- Sprung contact for one blade of a plug-in surge cartridge.
- Datum: front face of the brass strip to which it is joined, at the blade's middle plane.
- Strip at that point: 5 mm wide, 2.4 mm thick.
- Blade: 1 mm thick, enters from the front. When home it spans 4.5 to 10.5 mm from the datum, and it may arrive 0.55 mm out of line.
- Room: 3.9 mm either side of the blade's middle plane, 5.4 mm across the strip's width.
- Friction wanted: 7.5 to 30 N for each socket.
- Surge 40 kA, 8/20 µs; no continuous current.
- The contact must keep its force for years in air up to 70 °C.
- 400,000 a year.

Lasting spring force in warm air points to phosphor bronze. A strip 4.8 x 0.8 mm is blanked and formed on a multi-slide, then welded by its flat foot and tinned.

Two jaws curve out from the foot and lean in to touch the blade about 9 mm above it, well within the blade's seated depth. Drawn free, each jaw stands about 0.3 mm inside the blade's face. As a cantilever, 3 x 110,000 x 0.205 x 0.3 / 9.1³ gives 27 N; the curved root softens this to an estimated 22 N. With a friction of 0.3, two jaws hold with 13 N.

The inner bend radius is 1.6 mm, twice the thickness, so hard strip forms without cracking. The tips flare to a mouth of about 2.6 mm, which accepts a blade 0.8 mm off line against the 0.55 mm expected. Overall width is 7.2 mm.

The model, in OpenSCAD:

```openscad
// Socket. Two jaws, y forward from its foot; drawn free, 0.3 into each face of the blade.

$fn = 96;

JAW_T = 0.8;
JAW_R = 1.6;
JAW_W = 4.8;
JAW_BASE = 2.4;
JAW_L = 5.6;
JAW_LIP = 1.6;
JAW_LEAN = 24;
JAW_FLARE = 54;

radius = JAW_R + JAW_T / 2;

// centres of the two bends, and the direction of the lip
heel = [JAW_BASE / 2, JAW_T / 2 + radius];
knee = heel + 2 * radius * [cos(JAW_LEAN), sin(JAW_LEAN)]
     + JAW_L * [-sin(JAW_LEAN), cos(JAW_LEAN)];
lip = 90 + JAW_LEAN - JAW_FLARE;

function arc(c, r, from, to) =
    let (n = ceil($fn * abs(to - from) / 360))
    [for (i = [0:n]) let (a = from + (to - from) * i / n) c + r * [cos(a), sin(a)]];

// One face of the right jaw, from foot to lip, s outward of its centreline
function face(s) = concat(
    arc(heel, radius + s, -90, JAW_LEAN),
    arc(knee, radius - s, 180 + JAW_LEAN, 90 + lip),
    [knee + (radius - s) * [-sin(lip), cos(lip)] + JAW_LIP * [cos(lip), sin(lip)]]
);

function reverse(pts) = [for (i = [len(pts) - 1:-1:0]) pts[i]];
function mirrored(pts) = [for (p = pts) [-p[0], p[1]]];

module socket() {
    jaw = concat(face(JAW_T / 2), reverse(face(-JAW_T / 2)));
    linear_extrude(height = JAW_W, center = true)
        polygon(concat(jaw, reverse(mirrored(jaw))));
}

socket();
```
